- Threshold of a robot's delivery compartment: it closes the low front of the bin and bridges the gap to a door that slides down in front.
- Datum: x from the centre plane, y from the upright axis (door at −y), z from the floor.
- Bin: seat at y −141, four M4 screws at z 524, x ±27 and ±81. A foam seal must be covered from z 537 to 594, out to x ±132.
- Door: inner face on |x/191|^2.2 + |y/191|^2.2 = 1. It must never be touched. The open door's top edge stands at z 601.
- The door's side parts: its screw bosses move beyond x ±139, its racks beyond x ±130 but no further forward than y −135.
- Guests rest bags on it: 200 N down at y −170.
- Spills, wiping, bare hands.
- 3,000 pieces a year.

Guests see and touch this edge, and drinks reach it. I use 5052 aluminium, laser-cut, bent once and tumbled to round the edges.

The upright wall is 264 mm wide and covers the whole seal. The ledge bends forward at its top, level with the open door at z 601. It is 256 mm wide, and its front edge is a plain arc of 216 mm radius. That leaves 1.5 mm to the door in the middle and up to about 3.5 mm toward the sides.

The 200 N act 28 mm in front of the wall, a moment of 5.5 N m. At the screw line 246 mm of the 2.66 mm sheet remain, with a section modulus of 290 mm³. The stress is 19 N/mm², about a tenth of yield.

Four 4.5 mm holes take the bin's own screws, so nothing pierces the wall where the spill stands.

CAD program (CadQuery, mm):

```python
"""Sill. Threshold plate: closes the bin's well, and the gap between it and the door."""

import cadquery as cq

WALL = 3
GASKET_FITTED = 1
SILL_Z = 603
SILL_T, SILL_R, SILL_HALF = 2.66, 216, 132
DOOR_R = 194
BIN_L = 280
BIN_Y = BIN_L / 2
APRON_Z = 524
APRON_SCREWS = [(x, APRON_Z) for x in (-81, -27, 27, 81)]
SILL_Y = -BIN_Y - GASKET_FITTED
SEAL_Z = (537, 594)

top, foot = SILL_Z - 2, APRON_Z - 9

# Section of a bent sheet; the inner radius is one thickness.
folded = (
    cq.Workplane("YZ")
    .moveTo(SILL_Y, foot)
    .lineTo(SILL_Y, top - 2 * SILL_T)
    .tangentArcPoint((SILL_Y - 2 * SILL_T, top), relative=False)
    .lineTo(-DOOR_R, top)
    .lineTo(-DOOR_R, top - SILL_T)
    .lineTo(SILL_Y - 2 * SILL_T, top - SILL_T)
    .tangentArcPoint((SILL_Y - SILL_T, top - 2 * SILL_T), relative=False)
    .lineTo(SILL_Y - SILL_T, foot)
    .close()
    .extrude(SILL_HALF - 4, both=True)
)

rounded = (
    cq.Workplane("XY", origin=(0, SILL_R - DOOR_R + WALL + 1.5, 500))
    .circle(SILL_R)
    .extrude(120)
)

apron = cq.Workplane("XY", origin=(0, SILL_Y - SILL_T, foot)).box(
    2 * SILL_HALF, SILL_T, SEAL_Z[1] - foot, centered=(True, False, False)
)

screws = (
    cq.Workplane("XZ", origin=(0, SILL_Y, 0))
    .pushPoints(APRON_SCREWS)
    .circle(4.5 / 2)
    .extrude(SILL_T)
)

result = folded.intersect(rounded).union(apron).cut(screws)
```
